At the top of each detachable drone leg, a plug joins the carbon strut, of 35 mm outside and 32 mm bore, to a socket on the body; 600 are needed a year for outdoor use. The socket has a flat face (z = 0, z up the strut, x outboard) with a 24 mm bore 27.5 mm deep, a 3 mm key screw at z = 17 on the +x side that reaches in to 10 mm from the axis, and a 4 mm dowel at x = −16 that stands 3 mm down from the face; an M42 × 2 union collar with a 35.6 mm lip pulls the plug up from below and reaches to z = 10. A hard landing pushes with 438 N across the strut 231 mm below the face, and a leg fitted back to front must not let the collar catch.

The landing gives 438 N × 231 mm = 101 N·m at the face. If the spigot alone took it, a 24 mm section with a 13 mm bore would see 82 MPa, comfortable for 6061-T6. So I turn the plug from bar, from both ends.

The spigot is 27 mm long with 0.08 mm of play. The flange is 39.4 mm across: it passes through the collar's thread, yet overlaps its lip by nearly 2 mm all round. Below it a 31.8 mm stem, 35 mm long, leaves 0.1 mm for adhesive in the strut and is bored to 27 mm for lightness. Left bare, the aluminium would corrode against the carbon in the wet, until the bond lets go. So I have the plug anodised all over before it is bonded, and the adhesive also covers the strut's cut end, where it meets the flange. What squeezes out there is wiped off flush, because the collar's lip clears the strut by only 0.3 mm all round. The sizes hold after anodising, so the spigot keeps its play.

A keyway, 3.6 mm wide and open at the top, runs over the key screw and leads the flange's 4.3 mm hole onto the dowel. Back to front there is no keyway, and the spigot stops on the screw 11.5 mm short. The collar reaches only 10 mm, so it can't catch.

The model, in CadQuery:

```python
"""Leg plug. Anodised all over (sizes hold after it), then bonded in the strut, with adhesive over the strut's cut end too. Its keyway slides over the key screw, which leads the hole in its flange onto the dowel"""

import math
import cadquery as cq

GLUE_GAP = 0.2
EDGE = 0.5  # lead-in chamfers
LEG_BORE = 32
PLUG_FLANGE_D = 39.4
PLUG_FLANGE_T = 6
SPIGOT_D, SPIGOT_L, SPIGOT_BORE, SPIGOT_PLAY, PLUG_L, PLUG_BORE = 24, 27, 13, 0.08, 35, 27
KEY_Z = 17
KEYWAY_W = 3.6
KEYWAY_FLOOR = 9
KEYWAY_L = SPIGOT_L - KEY_Z + 1  # the wrong way round, a leg stops 11.5 short, and its collar can't reach the thread
DOWEL_X = -16
DOWEL_OUT = 3
DOWEL_HOLE = 4.3


def tan(degrees):
    return math.tan(math.radians(degrees))


def drill_point(d, depth, angle=140):
    return [(d / 2, -depth), (0, -depth - d / 2 / tan(angle / 2))]


def drilled(d, depth):
    """A blind hole, down from z = 0."""
    return turned([(0, 0), (d / 2, 0), *drill_point(d, depth, 118)])


def turned(profile):
    """A round body from (radius, place along the axis)."""
    return cq.Workplane("XZ").polyline(profile).close().revolve(360, (0, 0, 0), (0, 1, 0))


PLUG_TOP = [((SPIGOT_D - SPIGOT_PLAY) / 2 - 1, SPIGOT_L), ((SPIGOT_D - SPIGOT_PLAY) / 2, SPIGOT_L - 1), ((SPIGOT_D - SPIGOT_PLAY) / 2, 0), (PLUG_FLANGE_D / 2, 0), (PLUG_FLANGE_D / 2, -PLUG_FLANGE_T)]
PLUG_END, PLUG_FLOOR = -PLUG_FLANGE_T - PLUG_L, -PLUG_FLANGE_T - 2
PLUG_STEM = [((LEG_BORE - GLUE_GAP) / 2, -PLUG_FLANGE_T), ((LEG_BORE - GLUE_GAP) / 2, PLUG_END + EDGE), ((LEG_BORE - GLUE_GAP) / 2 - EDGE, PLUG_END)]

keyway = (
    cq.Workplane("YZ")
    .workplane(offset=KEYWAY_FLOOR)
    .center(0, SPIGOT_L)
    .slot2D(2 * KEYWAY_L + KEYWAY_W, KEYWAY_W, 90)
    .extrude(SPIGOT_D)
)

plug = (
    turned([(SPIGOT_BORE / 2, SPIGOT_L), *PLUG_TOP, *PLUG_STEM, (PLUG_BORE / 2, PLUG_END), (PLUG_BORE / 2, PLUG_FLOOR), (SPIGOT_BORE / 2, PLUG_FLOOR)])
    .cut(keyway)
    .cut(drilled(DOWEL_HOLE, DOWEL_OUT + 1).translate((DOWEL_X, 0, 0)))
)

result = plug
```
